This is the front wall of a mower's electrics bay, 616 mm wide between its side walls. Heights are measured down from the lid's seat, distances forward from the wall's front face, and x from the centre, left positive. The bay's floor is 205 down. A 40 mm square cross tube touches the wall from 120 to 160 down. The lid presses on a 34 mm foam strip centred 20 forward, held by M6 knobs at x 0 and ±295. A cover's rear edge is held by M6 studs at x ±150, 59 forward. Cable glands sit 22 down: M12 at x 290, -290 and -170; M16 at 153, 0, -84 and -122. Two M25 glands sit 88 down, at x -113 and -161. Rain must stay out; the wall is powder coated after welding. Yearly need: 500.

Lid, cover and cables all meet at this wall, so one folded sheet serves all three. It is 2 mm S235, laser cut, with a single bend: a 205 mm wall and a ledge that reaches 73 mm forward from its front face. The ledge gives the foam strip a flat seat and still has room ahead of it for the cover's studs.

The three knob holes are 8.7 mm for M6 clinch nuts, because a 2 mm sheet is too thin to tap for a knob that is undone often. The stud holes are 6.6 mm. Gland holes are 0.5 mm over their threads, which leaves room for the powder coat. The M25 glands' corners end about 105 mm down, clear of the cross tube at 120. The tube also backs the wall where it is welded on.

The model, in CadQuery:

```python
"""Bay front, in the mower's axes: X to the left, Y rearward, Z up. The wall's front face is y = 378 and the lid's seat, the ledge's top, is z = 450."""

import cadquery as cq

RAIL_IN = 311  # outer faces of the bay's side walls, from the centre
BAY_T, BAY_SIDE_T = 2, 3
BAY_X = RAIL_IN - BAY_SIDE_T  # inside
BAY_FRONT = 378
BAY_LOW = 243
TOP_Z = 455  # top of the cover and of the lid
KNOB_XS, KNOB_Y = (295, 0, -295), 358
GLAND_AT = {"left lift": (12, 290, 428), "right lift": (12, -290, 428), "engine": (12, -170, 428), "generator plus": (16, 153, 428), "generator minus": (16, 0, 428),
            "starter": (16, -84, 428), "earth": (16, -122, 428), "left motor": (25, -113, 362), "right motor": (25, -161, 362)}  # thread, x and z in the bay's front wall
GASKET_GAP = 3
LEDGE_Z = TOP_Z - BAY_T - GASKET_GAP
COVER_STUDS, BAY_LEDGE = [(150, 319), (-150, 319)], 305  # flush studs hold the cover's rear edge on the bay's ledge
FLOOR_Z = BAY_LOW + BAY_T

top = LEDGE_Z
part = (
    cq.Workplane("YZ")
    .polyline([
        (BAY_FRONT + BAY_T, FLOOR_Z),
        (BAY_FRONT + BAY_T, top),
        (BAY_LEDGE, top),
        (BAY_LEDGE, top - BAY_T),
        (BAY_FRONT, top - BAY_T),
        (BAY_FRONT, FLOOR_Z),
    ])
    .close()
    .extrude(BAY_X, both=True)
)
# the bend, with an inside radius of BAY_T
part = part.edges("|X and >Y and >Z").fillet(2 * BAY_T)
part = part.edges(cq.selectors.NearestToPointSelector((0, BAY_FRONT, top - BAY_T))).fillet(BAY_T)

ledge = cq.Workplane("XY", origin=(0, 0, top))
part = part.cut(ledge.pushPoints([(x, KNOB_Y) for x in KNOB_XS]).circle(8.7 / 2).extrude(-BAY_T))  # clinch nuts M6
part = part.cut(ledge.pushPoints(COVER_STUDS).circle(6.6 / 2).extrude(-BAY_T))

wall = cq.Workplane("XZ", origin=(0, BAY_FRONT, 0))
for d, x, z in GLAND_AT.values():
    part = part.cut(wall.pushPoints([(x, z)]).circle((d + 0.5) / 2).extrude(-BAY_T))  # with room for the powder coat

result = part
```
